A vertical plate hangs from a horizontal one and carries a printing head in front. Each time the head presses, the corner behind the vertical plate is pried open. Two stiffeners hold it; design the stiffener, 80 a year.

Measure back from the vertical plate's rear face and down from the horizontal plate's underside. The vertical plate has 6.6 mm holes for M6 screws from its front, 34 and 104 down, with 13 mm of metal under the heads. The horizontal plate has one 6.6 mm hole, 35 back, for an M6 from above, also with 13 mm under the head.

Each stiffener takes 105 Nm about the vertical plate's front edge, which lies 20 mm ahead of the datum face. From 23 to 69 mm down, a cable tray and its chain pass 55 mm behind the plate. The parts move with the gantry, so weight counts.

Seen from the side, the stiffener is a tie across a corner. The top screw sits 55 behind the pivoting edge, so 105 Nm pulls it with 1.9 kN; the lower plate screw sees at most 1 kN. Both are light for an M6 with 12 of thread in aluminium.

I mill it from 6061, 12 thick, which leaves 3 of wall beside an M6 thread. It is 52 deep at the top, just short of the cable tray, and keeps that depth for 24 down. Then the back slopes in to 22 at the foot, 134 down, since the moment fades toward the lower screw and the metal there would only be carried about.

The worst section is at the upper plate screw, 49 deep. Even with the 6 mm thread counted as cutting right through, 105 Nm gives 44 MPa, far below the alloy's yield of about 275.

The part in FreeCAD (millimetres):

```python
"""Hanger rib. y runs back from the vertical plate's rear face; z runs up, and the horizontal plate's underside lies at z = 144."""

import FreeCAD as App
import Part
from FreeCAD import Vector

RIGHT, BACK, UP = Vector(1, 0, 0), Vector(0, 1, 0), Vector(0, 0, 1)
FRONT = -BACK
PITCH = {3: 0.5, 4: 0.7, 5: 0.8, 6: 1, 8: 1.25, 10: 1.5, 12: 1.75, 16: 2}
BAR = 40
UPPER_Z = 1485
UPPER_TOP = UPPER_Z + BAR
WING_Z = 84
BEAM_Z = 1277
HANGER_T = 20
HANGER_TOP_T = 20
HANGER_H = UPPER_TOP - WING_Z - HANGER_TOP_T - BEAM_Z
HANGER_RIB_T = 12
HANGER_RIB_L = 52
HANGER_RIB_SCREWS = (40, 110)
HANGER_RIB_TOP_SCREW = 55


def drill(shape, points, way, d, depth):
    """Holes in the face that looks along way."""
    return shape.cut([Part.makeCylinder(d / 2, depth, p, -way) for p in points])


def tap(shape, points, way, m, depth):
    """Blind threads, drilled three pitches deeper."""
    shape = drill(shape, points, way, m, depth)
    return drill(shape, points, way, round(m - PITCH[m] + 0.01, 1), depth + 3 * PITCH[m])


def prism(points, start, end):
    """An outline drawn along X (points are y, z)."""
    corners = [Vector(start, y, z) for y, z in points]
    return Part.Face(Part.makePolygon(corners + corners[:1])).extrude(RIGHT * (end - start))


rib = prism([(0, 10), (22, 10), (HANGER_RIB_L, HANGER_H - 24), (HANGER_RIB_L, HANGER_H), (0, HANGER_H)], -HANGER_RIB_T / 2, HANGER_RIB_T / 2)
rib = tap(rib, [Vector(0, 0, z) for z in HANGER_RIB_SCREWS], FRONT, 6, 14)
rib = tap(rib, [Vector(0, HANGER_RIB_TOP_SCREW - HANGER_T, HANGER_H)], UP, 6, 14)

result = rib
Part.show(result)
```
